Joins a gantry's upright axis to the horizontal carriage under it. Datum: the line where the carriage's top meets the upright plate's rear face, at mid-width. Distances run back and up.

- Carriage: M5 threads 22 and 92 mm back, ±17.5 mm across. Two 4 mm dowels on the middle, 22 and 92 back, stand 6 mm proud.
- Upright plate, 93 mm wide: M5 screws pass through it at ±39 mm, 21 and 57 mm up. Two 4 mm dowels at ±39, 39 up.
- Behind the plate stand a 45 mm square drive housing centred 68 mm up, an idler 19 mm wide from 30 mm up, and a switch nut 15 mm across at 21 mm up. All must stay clear.
- Load: 170 N up or down, 51 mm in front of the plate's rear face.
- The dowels must hold the axis plumb.
- 500 a year.

An angle is the natural shape, and an extruded one has its corner in solid metal, with no weld to pull it out of square. 6063 angle is sawn to 93 mm, the plate's width, and then the notches and holes are milled. As extruded, the corner may still be 1° out of square. That would lean the axis 200 × tan 1° = 3.5 mm forward or back in every 200 mm of height, and the dowels only stop it leaning sideways. Squaring it can take 98 × tan 1° = 1.7 mm off one end of the sole. So the angle is extruded 2 mm thicker at the sole and at the leg's front face, and both are milled square to each other, down to the sizes below, before the dowel holes are reamed.

The base is 98 mm long and 12 mm thick, the leg 65 mm high and 9 mm thick. A 47 mm notch, open at the top, clears the drive housing by 1 mm a side. Below it a 24 mm slot makes room for the idler and the switch nut.

At the lower screws' counterbores 93 − 24 − 2 × 9.5 = 50 mm of width remains. The load acts about 56 mm from the leg's middle: 170 × 56 = 9,500 N mm on 50 × 9²/6 = 675 mm³, or 14 MPa. Strength has room to spare.

Screw heads sink 5.2 mm into both legs. The dowel holes are reamed to slide, so the head lifts off and returns to the same place.

The part in CadQuery (millimetres):

```python
"""Z bracket."""

import cadquery as cq

CLEAR = {3: 3.4, 4: 4.5, 5: 5.5, 6: 6.6}  # ISO 273 medium
COUNTERBORE = {4: 8, 5: 9.5}
LEAD_IN = 0.4
DOWEL_D, DOWEL_IN, DOWEL_FIT = 4, 6, 0.02  # ISO 2338, pressed into one piece and sliding in the next
DOWEL_DRILL = (3.8, 0.5)  # diameter, and depth beyond the reamer
SIDES = (-1, 1)

CAR_MIDDLES = [(i * 17.5, j * 35) for j in SIDES for i in SIDES]
CAR_DOWELS = [(0, y) for _, y in CAR_MIDDLES[::2]]
COLUMN_AHEAD, HEAD_RISE = 125, 68  # from the middle of the Y carriage's top
Z_CAR_BACK = 60
Z_CAR_SCREWS = [(x, s * 39) for x in (-47, -11, 11, 47) for s in SIDES]
Z_DOWELS = [(-29, y) for _, y in Z_CAR_SCREWS[:2]]  # through the back plate into the bracket: they set the column plumb
BACK_W = 93
BACK_T = 8
BOX_FRONT = Z_CAR_BACK + BACK_T
BASE_L, BASE_T, LEG_H, LEG_T, BRACKET_SINK, BOX_ROOM = 98, 12, 65, 9, 5.2, 1
LEG_SLOT_W, NOTCH_R = 24, 4.2  # room for the lower idler and the home switch
BOX_W = 45


def dowel_hole(depth=DOWEL_IN + 0.5):
    """A sliding dowel's hole with its lead-in, running up from the origin."""
    r, drill_r = (DOWEL_D + DOWEL_FIT) / 2, DOWEL_DRILL[0] / 2
    end = depth + DOWEL_DRILL[1]
    return (
        cq.Workplane("XZ")
        .polyline([
            (0, 0), (r + LEAD_IN, 0), (r, LEAD_IN), (r, depth),
            (drill_r, depth), (drill_r, end), (0, end + 0.3 * DOWEL_DRILL[0]),
        ])
        .close()
        .revolve(360, (0, 0, 0), (0, 1, 0))
    )


def bracket_body():
    """Seen along y; the origin is the heel of the angle, x runs back and z up."""
    return (
        cq.Workplane("XZ")
        .polyline([(0, 0), (BASE_L, 0), (BASE_L, BASE_T), (LEG_T, BASE_T), (LEG_T, LEG_H), (0, LEG_H)])
        .close()
        .extrude(BACK_W / 2, both=True)
        .edges("|Y and (<X or >X)").fillet(0.5)
        .edges(cq.selectors.NearestToPointSelector((LEG_T, 0, BASE_T))).fillet(1)
        .edges(cq.selectors.NearestToPointSelector((LEG_T, 0, LEG_H))).fillet(2)
    )


def bracket_notches():
    """For the drive box, and under it for the lower idler and the home switch."""
    box = BOX_W / 2 + BOX_ROOM
    return [
        cq.Workplane("XY", origin=(0, 0, low))
        .box(LEG_T, 2 * half, high + 5 - low, centered=(False, True, False))
        .edges("|X").fillet(NOTCH_R)
        for half, low, high in ((box, HEAD_RISE - box, HEAD_RISE), (LEG_SLOT_W / 2, BASE_T + 1, HEAD_RISE - box))
    ]


bracket = bracket_body()
for notch in bracket_notches():
    bracket = bracket.cut(notch)

# dowels in the sole, and in the leg's outer face
for x, y in CAR_DOWELS:
    bracket = bracket.cut(dowel_hole().translate((COLUMN_AHEAD - BOX_FRONT + y, x, 0)))
for x, y in Z_DOWELS:
    bracket = bracket.cut(
        dowel_hole(LEG_T).rotate((0, 0, 0), (0, 1, 0), 90).translate((0, y, HEAD_RISE + x))
    )

# screws in the base, and in the leg
result = (
    bracket
    .copyWorkplane(cq.Workplane("XY", origin=(COLUMN_AHEAD - BOX_FRONT, 0, BASE_T)))
    .pushPoints([(y, x) for x, y in CAR_MIDDLES])
    .cboreHole(CLEAR[5], COUNTERBORE[5], BRACKET_SINK)
    .copyWorkplane(cq.Workplane("YZ", origin=(LEG_T, 0, HEAD_RISE)))
    .pushPoints([(y, x) for x, y in Z_CAR_SCREWS[:4]])
    .cboreHole(CLEAR[5], COUNTERBORE[5], BRACKET_SINK)
)
```
